The machine stands on eight levelling screws, and each needs a pad between its tip and the workshop's concrete floor. The tip is a plain cylinder of 17.9 mm diameter and 16 mm long, with a 1 mm chamfer and a flat end. Above it the screw widens to M24. The tip has to turn in the pad while the machine is levelled, and must not wander off it.

With a full sheet on the table the machine weighs 3.4 t. On an uneven floor only four feet may carry, so take 8.3 kN on one pad. Keep the pressure on the floor under 1 MPa. The underside of the machine's foot is 57 mm above the floor. Oil and water get spilt there. 1,600 a year.

Floor pressure sets the diameter. A disc of 120 mm, with its lower edge broken by 1 mm, puts 8,300 N on about 10,900 mm², or 0.76 MPa.

It is turned from S235 bar and blackened. A flat-bottomed socket, 18 mm wide and 10 deep, takes the tip with 0.1 mm of play, so the screw turns freely and cannot slip out sideways. Since the tip is 16 long, the M24 thread stays 6 mm clear of the pad. The socket also catches spilt water, and blackening alone does not keep rust off, so a dry tip can seize in it. Coat the tip and the socket's wall thinly with water-resistant grease before the tip goes in, and wipe off what is pressed out onto the pad. Do not fill the socket: grease shut in under the tip gets out only slowly, and the machine would sink after it has been levelled.

The pad is 22 mm high, which leaves 12 under the socket. Bending across the middle is about 90 N m. Counting only those 12 mm, the stress is 90,000 / 2,880 = 31 MPa. The top edge has a 4 mm chamfer, so there is no sharp rim to catch a shoe or a broom.

CAD program (build123d, mm):

```python
"""Foot pad."""

import math
from build123d import *

X, Y, Z = Vector(1, 0, 0), Vector(0, 1, 0), Vector(0, 0, 1)
FOOT_D = 120
FOOT_H = 22
FOOT_SOCKET = 10
FOOT_TIP_D = 18


def outline(points, plane=Plane.XY):
    """A closed sketch through points (u, v), or (u, v, r) for a rounded corner."""
    corners = [Vector(*p[:2]) for p in points]
    runs = []
    for k, corner in enumerate(corners):
        r = points[k][2] if len(points[k]) > 2 else 0
        back, ahead = (corners[k - 1] - corner).normalized(), (corners[(k + 1) % len(corners)] - corner).normalized()
        half = math.radians(back.get_angle(ahead)) / 2
        runs.append([corner + back * r / math.tan(half), corner + (back + ahead).normalized() * (r / math.sin(half) - r), corner + ahead * r / math.tan(half)] if r else [corner])
    edges = []
    for run, after in zip(runs, runs[1:] + runs[:1]):
        if len(run) == 3:
            edges.append(Edge.make_three_point_arc(*run))
        if (after[0] - run[-1]).length > 1e-6:
            edges.append(Edge.make_line(run[-1], after[0]))
    return plane * Face(Wire(edges))


def turned(profile, at=(0, 0), mode=Mode.ADD):
    """Revolves (radius, z) about an upright axis."""
    revolve(outline(profile, Plane((*at, 0), X, -Y)), Axis((*at, 0), Z), mode=mode)


def bosses(points, way, d, length, mode=Mode.ADD):
    with Locations(*(Plane(p, z_dir=way) for p in points)):
        Cylinder(d / 2, length, align=(Align.CENTER, Align.CENTER, Align.MIN), mode=mode)


def holes(points, way, d, depth):
    bosses(points, way, d, depth, Mode.SUBTRACT)


with BuildPart() as pad:
    turned([(0, 0), (FOOT_D / 2 - 1, 0), (FOOT_D / 2, 1), (FOOT_D / 2, FOOT_H - 4), (FOOT_D / 2 - 4, FOOT_H), (0, FOOT_H)])
    holes([(0, 0, FOOT_H)], -Z, FOOT_TIP_D, FOOT_SOCKET)  # its wall and the tip are thinly greased at fitting, against spilt water

result = pad.part
```
